- Closes the open end of a small sensor housing and protects the lead where it comes out.
- Datum: the housing's mouth, 7 x 10.6 mm outside. Its room is 5 x 7.8 mm with 0.6 mm corners. Two grooves for a circuit board's edges, 1.5 mm wide and 1 mm off the centre, widen the room to 9 mm along its long side and run out at the mouth.
- A circuit board ends 2.3 mm inside the mouth. Three 1.1 mm cores spread from the lead to solder points 5.5 mm apart overall, in line with the room's long side.
- The lead is round, 3.4 mm, with a vinyl sheath, and leaves square to the mouth on its centre.
- The lead gets tugged and bent by hand during installation.
- Oil mist and dust must stay out; epoxy is put in at assembly.
- Needed: 6,000 a year.

The cap has to grip a lead and let it bend, so it is oil-resistant NBR, pressed in a two-part mould.

A 1.5 mm plate covers the mouth, and a plug 2 mm deep fills the room's outline, 0.3 mm short of the board. The plug leaves the two board grooves open; the plate covers their ends, and the epoxy has to fill them. The plug is hollowed by a slot 3.4 x 6 mm along the room's long side, so the cores can start to spread inside it.

The bore is 3 mm for a 3.4 mm lead. The rubber stretches 13% and seals on the sheath, and the epoxy then has something to stop against.

Outside, a sleeve 6 mm across and 4.5 mm long supports the lead. Two grooves, 0.8 mm wide and cut to 5 mm diameter, make it bend gradually. Two 2 mm webs left across each groove, on opposite sides, keep the sleeve from pulling apart. The grooves are undercuts, but rubber strips out of them.

CAD program (CadQuery, mm):

```python
"""Switch cap. Closes the case and relieves the lead; z = 0 lies on the case's mouth."""

import cadquery as cq

EDGE = 0.3  # lead-in on bores and spigots
CASE_W = 7
CASE_H = 10.6
CASE_WALL = 1
CASE_R = 0.3
ROOM_W = CASE_W - 2 * CASE_WALL
ROOM_H = 7.8
ROOM_R = 0.6
CAP_T = 1.5
PLUG_L, PLUG_WALL = 2, 0.9  # the cap's spigot
RELIEF_D, RELIEF_L = 6, 4.5
RELIEF_GROOVES, RELIEF_GROOVE_W, RELIEF_GROOVE_D, RELIEF_WEB = (1.2, 2.6), 0.8, 5, 2
LEAD_D = 3.4
GRIP_D = 3  # the cap's relaxed bore, which grips and seals the lead

web = cq.Workplane("XY").box(2 * CASE_W, RELIEF_WEB, CAP_T + RELIEF_L, centered=(True, True, False))
relief = (
    cq.Workplane("XY")
    .circle(RELIEF_D / 2)
    .extrude(CAP_T + RELIEF_L)
    .faces(">Z")
    .edges()
    .fillet(CASE_R)
)
for z in RELIEF_GROOVES:
    slots = (
        cq.Workplane("XY", origin=(0, 0, CAP_T + z))
        .circle(CASE_W / 2)
        .circle(RELIEF_GROOVE_D / 2)
        .extrude(RELIEF_GROOVE_W)
        .cut(web)
    )
    relief = relief.cut(slots)

plug = (
    cq.Workplane("XY")
    .rect(ROOM_W, ROOM_H)
    .extrude(-PLUG_L)
    .edges("|Z")
    .fillet(ROOM_R)
    .faces("<Z")
    .edges()
    .chamfer(EDGE)
    .cut(cq.Workplane("XY").slot2D(ROOM_H - 2 * PLUG_WALL, LEAD_D, 90).extrude(-PLUG_L))
)

cap = (
    cq.Workplane("XY")
    .rect(CASE_W, CASE_H)
    .extrude(CAP_T)
    .edges("|Z")
    .fillet(CASE_R)
    .union(relief)
    .union(plug)
    .faces(">Z")
    .workplane(origin=(0, 0, 0))
    .hole(GRIP_D)
)

result = cap
```
